Please design the seal for the ends of two small air pistons that drive a rotary table. Each end sees 0.1 to 0.6 MPa from outside, while the space behind it is always open to the atmosphere. The bore is 18 mm, reamed aluminium. The seal sits on a 13 mm diameter, 3.2 mm long, between a 17.6 mm shoulder behind and a loose metal disc of 17.2 mm in front. Air reaches it round the disc. The stroke is 26.5 mm at up to about 125 mm/s. Friction matters a lot: everything that rubs in the drive may cost no more than a tenth of the torque. The seal is pushed into the bore shoulder side first, past a shallow lead-in. Four a unit, 80,000 a year, in greased dry air.

Pressure only ever comes from one side, so a U-shaped lip seal does the job. Air spreads its lips, and at low pressure they press lightly. An O-ring would need its full squeeze all the time and would rub more.

As moulded, the outer lip is 18.6 mm and the inner 12.4, so each is pressed in by 0.3 mm on the radius. The lips are 0.9 mm thick and start from a 1.2 mm heel. The heel is 17.6 mm across, the same as the shoulder that backs it, and stays clear of the bore. It also goes in first, so the lips trail and fold inward at the lead-in.

The height is 2.8 mm in a 3.2 mm seat. The 0.4 mm left over keeps the disc from clamping the lips shut. Nitrile, compression moulded, suits greased air. The friction is still to be tested.

CAD program (CadQuery, mm):

```python
"""Piston seal. A U-cup as moulded, open toward +Z."""

import cadquery as cq

BORE_D = 18
PISTON_D = 17.6
SEAT_D = 13
LIP_H, LIP_T, LIP_HEEL, LIP_SQUEEZE = 2.8, 0.9, 1.2, 0.3

inner, outer, heel = SEAT_D / 2, BORE_D / 2, PISTON_D / 2
result = (
    cq.Workplane("XZ")
    .polyline([
        (inner, 0),
        (heel, 0),
        (heel, LIP_HEEL / 2),
        (outer + LIP_SQUEEZE, LIP_H),
        (outer + LIP_SQUEEZE - LIP_T, LIP_H),
        (heel - LIP_T, LIP_HEEL),
        (inner + LIP_T, LIP_HEEL),
        (inner - LIP_SQUEEZE + LIP_T, LIP_H),
        (inner - LIP_SQUEEZE, LIP_H),
        (inner, LIP_HEEL / 2),
    ])
    .close()
    .revolve(360, (0, 0, 0), (0, 1, 0))
)
```
